The boom is a light frame of four tubes round a sliding beam. We need the cross member at its front end, which ties the tubes together and carries the beam's front guide.

Everything is measured from the beam's axis, y across and z up.

- The beam is 63.5 mm square and must not touch.
- The guide's halves are held by four M8 screws at y ±35, z ±44.
- The tubes, 25.4 mm square, are centred at y ±62.3, z 47.3 and −92.3, and are welded on.
- Two 15 mm hoses on one side and a cable on the other slide past with the beam, at y 50 to 80 and z 12 to 28.
- Two lever plates are welded to its back at y ±15, below the beam. A cylinder pulls them along the boom with 5 kN at z −145.

At full reach the guide pushes up or down with 3.3 kN. Mud and rain; 20 a year.

A single plate across the boom gives the guide a flat seat and holds the tubes square. I take 12.7 mm S355: the M8 guide screws are tapped into it and get 1.6 diameters of thread, and it is stiff enough for the levers to pull on.

The corners are notched for the tubes. Above the lower tubes the plate stands 4 mm proud of them, which leaves an edge for the weld. The passage for hoses and cable takes away the plate under the upper tubes: they meet it only with their inner sides, and a jig must hold their height for welding. A fillet finds no room there: the tubes end flush with the plate's front, and at the back the guide, 92 mm wide, leaves 3.6 mm. So these two edges of the plate are bevelled 5 mm deep front and back, and the seams, with a throat of 3 mm, are dressed flush. The tubes' corners are rounded to 6 mm, so I count only the 13.4 mm of flat side. That gives each tube 80 mm² for its half of the guide's 3.3 kN, or 21 MPa in shear. The guide screws stand 14.6 mm from the seam, which adds up to 24 N m, or 134 MPa in bending. Together that is 139 MPa, where such a weld in S355 may bear about 240; the rest is for the levers' pull.

The beam passes a 67.5 mm window with 2 mm of room all round, so only the guide touches it. Beside it the plate is cut away from y 44 outward, between z 4 and 35. Hoses and cable pass there with at least 6 mm to spare, and 10 mm of plate remains next to the window. It is laser-cut, and zinc plated with the welded boom.

The model, in CadQuery:

```python
"""Front post. x runs from its front face to its back; z counts from the ground, and the beam's axis lies at BEAM_Z."""

import math
import cadquery as cq

SIDES = (-1, 1)  # near, far
T13 = 12.7
BOOM_HALF = 75
BOOM_Z = (695, 860)
RAIL = 25.4
BEAM = 63.5
BEAM_Z = 800
GUIDE_SCREWS = [(a * 35, BEAM_Z + b * 44) for b in SIDES for a in SIDES]
HOSE_WAY = ((44, 80), (4, 35))  # beside the beam, from its middle

RAILS = [(s * (BOOM_HALF - RAIL / 2), z) for z in (BOOM_Z[0] + RAIL / 2, BOOM_Z[1] - RAIL / 2) for s in SIDES]


def boom_rib(thick):
    """A plate across the boom, notched for the four rails."""
    return (
        cq.Workplane("YZ")
        .center(0, sum(BOOM_Z) / 2)
        .rect(2 * (BOOM_HALF + 4), BOOM_Z[1] - BOOM_Z[0])
        .extrude(thick)
        .center(0, -sum(BOOM_Z) / 2)
        .pushPoints([(y + math.copysign(5, y), z) for y, z in RAILS])
        .rect(RAIL + 10, RAIL)
        .cutBlind(thick)
    )


def guide_post():
    beam_way = (
        cq.Workplane("YZ", origin=(0, 0, BEAM_Z))
        .rect(BEAM + 4, BEAM + 4)
        .extrude(T13)
        .edges("|X")
        .fillet(8)
    )
    return boom_rib(T13).cut(beam_way).pushPoints(GUIDE_SCREWS).circle(8 / 2).cutBlind(T13)


(y0, y1), (z0, z1) = HOSE_WAY
post = (
    guide_post()
    .pushPoints([(s * (y0 + y1) / 2, BEAM_Z + (z0 + z1) / 2) for s in SIDES])
    .rect(y1 - y0, z1 - z0)
    .cutBlind(T13)
)

result = post
```
